Left half of a toy robot's greased gear case, 50,000 a year. Datum: output axis at the joint plane; u rearward, v up, w outward, in mm.

- Frame pins: 4.8 holes at u ±40, v 0, 8, 16 and 24, through 7.8 centred on w 8.
- Idler pins, from outside: 4.8 holes at u −22.5 and 24, v 0; their barbs catch at w 12.9.
- Output journal: 7.0, through the outer wall.
- Gear pins: 1.5, at (0, 13.5) and (11.5, 13.5), ending at w 19. Their gears end at w 17.5 and 15.1.
- Gear plate: rests at w 10.2, 2 mm screws at (15, −4) and (−11, 23).
- The other half's motor: back at w 16.3, tail boss 10 x 2.3, at (−23, 13.5).
- Leads: half of a 3.2 x 6.2 grommet notch, in the roof at u −26.
- Room: w 20; v −17 to 28.2; u ±36.3, but ±44.3 from w 4 to 12, where the wheel axles' bushes turn.

The output gives at most 120 N mm. It opens only with a tool.

Every pin, screw and shaft runs along w, so the shell can be moulded in ABS in two halves without side cores. The two screw bosses at u +32 are 7.0 mm at the root, which keeps them 0.04 mm inside the case's tapered corners and leaves about 1.0 mm of wall round the screw heads. At 7.4 mm they would poke through by up to 0.16 mm near w 18, which makes an undercut of about 0.08 mm. It is a tray 71.6 x 41.4 mm and 19.8 mm deep, with a 1.5 mm outer wall and sides that thin to about 1.2 mm at the joint.

Lugs 7.8 mm thick at both ends take the frame pins like beams. Behind the idler pins, bosses end at w 12.9, where the barbs catch. The gear pins stand in 1.48 mm seats, 0.02 mm tight, and the bosses round them take the gears' thrust. The journal has 0.25 mm of play.

Four screws close the case. Their bosses nest 3 mm deep, so they line up the halves before the 2.3 mm motor tail reaches its cradle. The cradle's mouth is chamfered.

The roof has a notch at u −26 only. No grommet would fill a second one at u +26, so with the other half's notch it would leave a 3.2 x 6.2 mm hole in the roof, where grease gets out and dirt gets in. The other half's designer is asked to leave out the notch that faces u +26 too: alone it still leaves a hole of 3.2 x 3.1 mm.

CAD program (CadQuery, mm):

```python
"""Motor shell. The left half of the case. The right one is the same turned round, but for the seats of the idler gears and the notch for the leads."""

import cadquery as cq
from math import radians, tan

PITCH = 8
GAP = 0.1                       # each piece stops this short of its grid cell
THICK = PITCH - 2 * GAP         # a beam along its holes
WIDE = 7.4                      # a beam across its holes
HALF = THICK / 2
HOLE = 4.8
RECESS_D, RECESS, SEAT = 6.2, 0.8, 1.45
LAND = HALF - RECESS            # from the middle of a hole to the shoulder that a barb catches on
DRAFT = 1
SLOPE = tan(radians(DRAFT))
WALL = 1.5
ROW_MODULE = 1
ROW_TEETH = 24
FRONT_IDLER_TEETH = 21
OUTPUT, REAR_IDLER = (7, 3), (10, 3)
FRONT_IDLER = (OUTPUT[0] - ROW_MODULE * (ROW_TEETH + FRONT_IDLER_TEETH) / 2 / PITCH, OUTPUT[1])
END_PLAY = 0.15                 # at each face of a gear
CASE_L, CASE_LOW, CASE_HIGH, CASE_OUT = 35.8, -13.6, 27.8, 19.8
CASE_IN = CASE_OUT - WALL
LUG_U, LUG_HOLES = 5 * PITCH, 4
FINE_MODULE = 0.5
PINION = 10
CLUSTER = 36
BULL = 44
STAGE = FINE_MODULE * (PINION + CLUSTER) / 2
SECOND = (0, FINE_MODULE * (PINION + BULL) / 2)
FIRST = (STAGE, SECOND[1])
MOTOR_AT = (2 * STAGE, SECOND[1])
MOTOR_FACE = 8.7
MOTOR_L = 25
MOTOR_NOSE, MOTOR_TAIL = (6.15, 1.7), (10, 2.3)     # its two bosses: diameter, height
GEAR_PIN_BOSS = 3.6
SHELL_SEAT = 1.48
PIN_FLOOR = CASE_OUT - 0.8
PLATE_FACE = MOTOR_FACE + WALL
WHEEL_W = 2
PINION_W = 2.3
STACK = 2.4
FIRST_X = MOTOR_FACE + MOTOR_NOSE[1] + 0.4      # the first wheel and the pinion run this clear of the motor's nose
CLUSTER_SEATS = [(FIRST, FIRST_X), (SECOND, FIRST_X + STACK)]
LEAD_IN = 0.3
CRADLE_LEAD_IN = 0.7
NEST_D, NEST_L, NEST_PLAY = 4.2, 3, 0.15        # the screw bosses nest, and line the shells up before the motors' tails reach their cradles
JOURNAL_D = 7
PLATE_POSTS = [(15, -4), (-11, 23)]
CASE_SCREWS = [(32, -9.8), (32, 24)]
LEAD_U = 26
NOTCH_W = 3.2
NOTCH_L = 6.2
SCREW_L = 6.5
PILOT_D = 1.6
CLEAR_D = 2.3
BOSS_D = 4.4
HEAD_ROOM = 4.4


def turned(points, at=(0, 0)):
    """A solid of revolution about Z through (radius, height)."""
    return cq.Workplane("XZ").polyline(points).close().revolve(360, (0, 0), (0, 1)).translate((*at, 0))


def both_ends(points):
    return [*points, *[(r, -z) for r, z in reversed(points) if z]]


def peg(d, start, end, at=(0, 0)):
    """A round boss or core pin that narrows from start to end."""
    return turned([(0, start), (d / 2, start), (d / 2 - SLOPE * abs(end - start), end), (0, end)], at)


def plain_bore(d, start, end, at=(0, 0)):
    """A small seat without draft."""
    return turned([(0, start), (d / 2, start), (d / 2, end), (0, end)], at)


def lead_in(d, mouth, way, at=(0, 0), size=LEAD_IN):
    """The chamfer of a bore that runs from its mouth the given way along Z."""
    return turned([(0, mouth), (d / 2 + size, mouth), (d / 2 - GAP, mouth + way * (size + GAP)), (0, mouth + way * (size + GAP))], at)


def pin_hole(length=THICK):
    """Parallel in its middle, where the pin grips, and drafted beyond."""
    land, end = length / 2 - RECESS, length / 2 + GAP
    seat = min(SEAT, land / 2)
    return turned(both_ends([(0, end), (RECESS_D / 2 + 0.02, end), (RECESS_D / 2, land), (HOLE / 2 + SLOPE * (land - seat), land), (HOLE / 2, seat)]))


def rounded(length, width, radius):
    return cq.Sketch().rect(length, width).vertices().fillet(radius)


def case_outline(z, inset=0.0):
    return (
        cq.Workplane("XY", origin=(0, (CASE_LOW + CASE_HIGH) / 2, z))
        .placeSketch(rounded(2 * (CASE_L - inset), CASE_HIGH - CASE_LOW - 2 * inset, 4 - inset))
    )


def case_room():
    return case_outline(-1, WALL - 0.2).extrude(CASE_IN + 1, taper=DRAFT)


def idler_seats(side):
    return [(side * (y - OUTPUT[0]) * PITCH, 0) for y, _ in (FRONT_IDLER, REAR_IDLER)]


def nest_spigot(at):
    tip = NEST_D / 2 - SLOPE * NEST_L
    return turned([(0, 0), (NEST_D / 2, 0), (tip, LEAD_IN - NEST_L), (tip - LEAD_IN, -NEST_L), (0, -NEST_L)], at)


side = 1

tail, cradle = (-MOTOR_AT[0], MOTOR_AT[1]), MOTOR_L - MOTOR_FACE

upper = case_outline(PITCH).extrude(CASE_OUT - PITCH, taper=DRAFT)
lower = case_outline(PITCH).extrude(PITCH, taper=DRAFT).mirror("XY", (0, 0, PITCH))
lug = (                                                             # a lug of four pin holes at each end
    cq.Workplane("XY", origin=(0, (LUG_HOLES - 1) * PITCH / 2, PITCH))
    .placeSketch(rounded(2 * LUG_U + WIDE, (LUG_HOLES - 1) * PITCH + WIDE - 0.2, 3.5))
    .extrude(HALF, taper=DRAFT)
)
shell = upper.union(lower).union(lug).union(lug.mirror("XY", (0, 0, PITCH))).cut(case_room())

for end in (1, -1):
    for n in range(LUG_HOLES):
        shell = shell.cut(pin_hole().translate((end * LUG_U, n * PITCH, PITCH)))

for at in idler_seats(side):
    shell = shell.union(peg(WIDE, CASE_IN, 2 * PITCH - LAND, at))
    shell = shell.cut(pin_hole().translate((*at, 2 * PITCH)))

for at, z in CLUSTER_SEATS:                                         # thrust bosses, with the pins' seats
    face = z + WHEEL_W + PINION_W + END_PLAY
    shell = (
        shell.union(peg(GEAR_PIN_BOSS, CASE_IN, face, at))
        .cut(plain_bore(SHELL_SEAT, face, PIN_FLOOR, at))
        .cut(lead_in(SHELL_SEAT, face, 1, at))
    )

shell = (
    shell.cut(peg(JOURNAL_D + 0.25, CASE_IN - GAP, CASE_OUT + GAP))
    .cut(lead_in(JOURNAL_D + 0.25, CASE_IN, 1))
)

shell = (                                                           # cradle for the other side's motor
    shell.union(peg(MOTOR_TAIL[0] + 3, CASE_IN, cradle, tail))
    .cut(peg(MOTOR_TAIL[0] + 0.25, cradle, cradle + MOTOR_TAIL[1] + 0.2, tail))
    .cut(lead_in(MOTOR_TAIL[0] + 0.25, cradle, 1, tail, CRADLE_LEAD_IN))
)

for at in PLATE_POSTS:
    shell = shell.union(peg(BOSS_D, CASE_IN, PLATE_FACE, at))
    shell = shell.cut(peg(PILOT_D, PLATE_FACE, PLATE_FACE + SCREW_L, at))

for u, v in CASE_SCREWS:                                            # heads and sockets at one end, threads and spigots at the other
    shell = (
        shell.union(peg(HEAD_ROOM + 2.6, CASE_IN, 0, (u, v)))       # just inside the case's tapered corner
        .cut(peg(HEAD_ROOM + 0.6, CASE_OUT, NEST_L + WALL, (u, v)))
        .cut(peg(CLEAR_D, NEST_L, NEST_L + WALL, (u, v)))
        .cut(peg(NEST_D + NEST_PLAY, 0, NEST_L, (u, v)))
        .cut(lead_in(NEST_D + NEST_PLAY, 0, 1, (u, v)))
    )
    shell = (
        shell.union(peg(BOSS_D + 2.2, CASE_IN, 0, (-u, v)))
        .union(nest_spigot((-u, v)))
        .cut(peg(PILOT_D, -NEST_L, SCREW_L - NEST_L, (-u, v)))
        .cut(peg(3.6, CASE_OUT, SCREW_L - NEST_L + WALL, (-u, v)))
    )

notch = -side * LEAD_U                                              # only toward the front, where the grommet sits
shell = shell.cut(
    cq.Workplane("XY", origin=(notch, CASE_HIGH - 2, 0))
    .box(NOTCH_W, 3, NOTCH_L / 2, centered=(True, False, False))
)

result = shell
```
